We need the lower half of a lamp's oil font. Heights are from the top face of the ring that it hangs in.
- Ring: 52.3 mm inside radius, 8 mm deep. The font must lift out by hand.
- Lid: its upright skirt has an inside radius of 55.9 mm. Its 0.6 mm edge will be rolled in under this part's rim, and so lies between rim and ring. The joint must be oil-tight.
- Below: a fixed bar with a rivet head, whose top is at -113.3. The font swings over it, on an axis at +77, and should clear it by 5 mm or more.
- Contents: at least 0.5 litre of kerosene, and a small weight low in the middle.
- Visible, in salt air. Yearly quantity 10,000.

Half a litre within a 52.3 mm radius needs a deep vessel, so this is a deep drawing in 0.6 mm C260 brass: three stages with an anneal between, then trimmed and polished. It is lacquered only after the lid is soldered on, as solder doesn't wet lacquered brass.

The outside radius is 52 mm, which leaves 0.3 mm a side in the ring. The bottom starts as a 38 mm radius, blends into one of about 98 mm and ends in an upright wall. The shape only ever opens toward the mouth, so it comes off the punch, and the round bottom centres the weight. It reaches down to -106.5, 6.8 mm above the rivet head, and holds about 0.65 litre.

At the top, a flange turns out 0.6 mm above the ring, just the room that the lid's rolled edge needs. A lip then turns up to +5.5 at a radius of 55.75, with 0.15 mm to the lid's skirt. Flange and lip give the solder a long path.

CAD program (CadQuery, mm):

```python
"""Bowl, mouth up. z = 0 is the outside of its bottom, 106.5 mm below the top face of the ring.
BOWL_Z and RIM_Z are heights above the table that the lamp stands on."""

from math import cos, radians, sin
import cadquery as cq

BOWL_Z = 73.5
RIM_Z = 180  # underside of the font's rim, which stands on the seat ring
FONT_T = 0.6
WIDE_GAP = 0.15
BOWL_R, BOWL_TIP_R, BOWL_TIP_ANGLE = 52, 38, 50
RIM_R = 56.5
LIP_R, LIP_H = RIM_R - FONT_T - WIDE_GAP, 5.5  # the bowl's lip inside the lid


def bowl_body(inset):
    """The bowl filled up to its lip, with its outside moved inward by inset."""
    angle = radians(BOWL_TIP_ANGLE)
    side_r = (BOWL_R - BOWL_TIP_R * sin(angle)) / (1 - sin(angle))
    side_z = BOWL_TIP_R + (side_r - BOWL_TIP_R) * cos(angle)
    tip_r = BOWL_TIP_R - inset
    bowl_r, lip_r = BOWL_R - inset, LIP_R - inset
    flange = RIM_Z + FONT_T - BOWL_Z + inset
    top = RIM_Z + LIP_H - BOWL_Z
    neck_fillet, lip_fillet = 2 * FONT_T + inset, 2 * FONT_T - inset
    return (
        cq.Workplane("XZ")
        .moveTo(0, inset)
        .threePointArc(
            (tip_r * sin(angle / 2), BOWL_TIP_R - tip_r * cos(angle / 2)),
            (tip_r * sin(angle), BOWL_TIP_R - tip_r * cos(angle)),
        )
        .tangentArcPoint((bowl_r, side_z), relative=False)
        .lineTo(bowl_r, flange - neck_fillet)
        .tangentArcPoint((bowl_r + neck_fillet, flange), relative=False)
        .lineTo(lip_r - lip_fillet, flange)
        .tangentArcPoint((lip_r, flange + lip_fillet), relative=False)
        .lineTo(lip_r, top)
        .lineTo(0, top)
        .close()
        .revolve(360, (0, 0, 0), (0, 1, 0))
    )


result = bowl_body(0).cut(bowl_body(FONT_T))
```
